- Output shaft of a gear head; drives a removable 12.97 mm bar that passes right through it.
- Datum: middle of the head, distances along the shaft.
- Head faces at ±38; the shaft ends level with them.
- Bar key: 5 × 5 × 20, slid in from either end.
- Gear: 27 mm bore, 12 wide, at 9 to 21, with an 8 × 7 × 12 key; pressed on from the + end.
- Bearings: 25 mm bore, at 22 to 29 on each side. Lip seals for 22 mm at 30 to 35.
- A 36 mm gear turns on an axis 32.4 mm away, at 2 to 8; its last 1.7 mm is chamfered at 45°.
- Jam: 6.2 N m, with the bar pressing 740 N sideways at one mouth.
- 65 rpm, grease inside, 4,000 a year.

Two keyways in a thin tube are the main risk. The bar's keyway is broached through the whole bore and reaches 8.8 mm from the axis. The gear's keyseat has its floor at 9.5 mm. On the same side they would leave 0.7 mm between them, so the keyseat is cut opposite, where 3 mm remains.

C45 is turned, broached, hardened and ground; it hardens enough for the seal lips without carburising. The bore is 13.015 mm, for an easy slide over the bar.

Outside, the middle is 27 mm, which clears the neighbouring gear by 0.9 mm. A 29.5 mm shoulder at 7.5 to 9 stops the pressed gear. Journals are 25.01 mm. The seal lands are 22 mm, so a bearing slides over them without scratching the lip's track. The wall at the keyway's corners there is 1.85 mm.

The part in build123d (millimetres):

```python
"""Hollow shaft."""

from build123d import *

OUTPUT_BEARING = (25, 37, 7)  # 6805
OUTPUT_SEAL = (22, 32, 5)  # DIN 3760 A; each seal's land lies below the bearing seat beside it
OUTPUT_PRESS = 0.01
WHEEL_PRESS = 0.035
LEAD_IN = 0.5
HALF_WIDTH = 38
OUTPUT_BEARING_AT = 22
WHEEL_WIDTH = 12
WHEEL_AT = 9
WHEEL_BORE, WHEEL_SHOULDER, WHEEL_SHOULDER_WIDTH = 27, 29.5, 1.5
HOLLOW_BORE = 13.015  # the middle of 13 H8; the wheel's press takes about 0.01 of it
WHEEL_KEY = (8, 12, 4, 3.3, 7)
BAR_KEY = (5, 20, 3, 2.3, 5)
WHEEL_KEY_AT = WHEEL_AT + WHEEL_WIDTH / 2
BAR = 13


def turned(profile):
    """A ring or shaft from its half section: (diameter, z) all round."""
    with BuildPart() as part:
        with BuildSketch(Plane.XZ):
            Polygon(*[(d / 2, z) for d, z in profile], align=None)
        revolve(axis=Axis.Z)
    return part.part


def keyway(key, diameter, start, end):
    """A broached keyway toward +x."""
    return Pos(0, 0, start) * Box(diameter / 2 + key[3], key[0], end - start, align=(Align.MIN, Align.CENTER, Align.MIN), mode=Mode.PRIVATE)


def key_seat(key, diameter, z, side=1):
    """A milled keyseat toward +x (side 1) or -x."""
    with BuildPart() as pocket:
        with BuildSketch(Plane((side * (diameter / 2 - key[2]), 0, z), (0, 0, 1), (side, 0, 0))):
            SlotOverall(key[1], key[0])
        extrude(amount=key[0])
    return pocket.part


def hollow_shaft_profile():
    journal, hub, land = OUTPUT_BEARING[0] + OUTPUT_PRESS, WHEEL_BORE + WHEEL_PRESS, OUTPUT_SEAL[0]
    collar, journal_end = WHEEL_AT - WHEEL_SHOULDER_WIDTH, OUTPUT_BEARING_AT + OUTPUT_BEARING[2]
    end = [(journal, OUTPUT_BEARING_AT), (journal, journal_end), (journal - 2 * LEAD_IN, journal_end + LEAD_IN), (land, journal_end + LEAD_IN), (land, HALF_WIDTH - 1.5), (land - 1.2, HALF_WIDTH)]
    return [*[(d, -z) for d, z in end[::-1]], (WHEEL_BORE, -OUTPUT_BEARING_AT), (WHEEL_BORE, collar), (WHEEL_SHOULDER, collar), (WHEEL_SHOULDER, WHEEL_AT),
            (hub, WHEEL_AT), (hub, OUTPUT_BEARING_AT - 0.3), (hub - 0.6, OUTPUT_BEARING_AT), *end]


with BuildPart() as shaft:
    mouth = [(BAR + 2 * LEAD_IN, HALF_WIDTH), (HOLLOW_BORE, HALF_WIDTH - LEAD_IN)]  # 13 H8 with a 5 mm keyway to DIN 6885 and JIS B 1301
    add(turned([*hollow_shaft_profile(), *mouth, *[(d, -z) for d, z in mouth[::-1]]]))
    add(keyway(BAR_KEY, BAR, -HALF_WIDTH, HALF_WIDTH), mode=Mode.SUBTRACT)
    add(key_seat(WHEEL_KEY, WHEEL_BORE, WHEEL_KEY_AT, -1), mode=Mode.SUBTRACT)

result = shaft.part
```
